A surveying instrument's levelling base needs a tube that holds the optics for looking straight down at a ground mark. Distances run along its horizontal axis from the vertical axis. The tube fits a reamed 12 mm seat in two walls, at about 13 to 19 mm and 36 to 42 mm, and an M3 set screw from below at 16 mm fixes its rotation. It carries an 8 mm right-angle prism, centred on the vertical axis and held by one side face, and a lens cell 7.95 mm in diameter with its front at 12 mm. The rear of the cell must be adjustable sideways by 0.5 mm each way, and a turning eyepiece begins at 58.5 mm. It works outdoors, and 3,000 are needed a year.

Nearly everything here is concentric, so I turn it from 6061 bar, bore it from the outer end and anodise it. The body is 11.97 mm for the 12 mm seat, and a 15 mm collar from 42 to 58 mm stops it against the outer wall. At the inner end I mill away all but a tongue whose flat lies 4 mm off the axis; the 8 mm prism is glued to it by its side and so sits central.

The lens cell stops on a step at 12 mm and pivots in an 8 mm land only 3 mm long. Behind that the bore is 9 mm, which leaves the cell 0.5 mm to swing. Four M2 screws at 55.5 mm steer it, and the collar gives them 3 mm of thread. A milled flat 5.4 mm from the axis takes the set screw. Only 0.9 mm of wall is left under it, so that screw must be tightened lightly.

The part in CadQuery (millimetres):

```python
"""Plummet tube: z runs outward along its horizontal axis from the vertical axis, and -y is down."""

import cadquery as cq

LEAD_IN = 0.3

BOWL_R = 40
PLUMMET_CELL = 12
PLUMMET_KEY = 16
PLUMMET_ADJUST = 55.5
PLUMMET_END = 58
PLUMMET_FLAT = 5.4

# half the section as (radius, z), with a lead-in on every square outside corner
outline = [
    (11.97 / 2 - LEAD_IN, -4),
    (11.97 / 2, -4 + LEAD_IN),
    (11.97 / 2, BOWL_R + 2),
    (7.5 - LEAD_IN, BOWL_R + 2),
    (7.5, BOWL_R + 2 + LEAD_IN),
    (7.5, PLUMMET_END - LEAD_IN),
    (7.5 - LEAD_IN, PLUMMET_END),
    (4.5 + LEAD_IN, PLUMMET_END),
    (4.5, PLUMMET_END - LEAD_IN),
    (4.5, PLUMMET_CELL + 3),
    (4, PLUMMET_CELL + 3),
    (4, PLUMMET_CELL),
    (3.5, PLUMMET_CELL),
    (3.5, -4 + LEAD_IN),
    (3.5 + LEAD_IN, -4),
]
tube = cq.Workplane("XZ").polyline(outline).close().revolve(360, (0, 0, 0), (0, 1, 0))

# the prism's seat, the flat that clocks the tube
seat = cq.Workplane("XY").box(12, 16, 10).translate((2, 0, -1))
flat = cq.Workplane("XY").box(12, 3, 5).translate((0, -PLUMMET_FLAT - 1.5, PLUMMET_KEY))
tube = tube.cut(seat).cut(flat)

# four M2 adjusting screws, in two opposed pairs
for way in [(1, 1, 0), (-1, 1, 0)]:
    across = cq.Plane(origin=(0, 0, PLUMMET_ADJUST), xDir=(0, 0, 1), normal=way)
    tube = tube.cut(cq.Workplane(across).circle(2 / 2).extrude(8, both=True))

result = tube
```
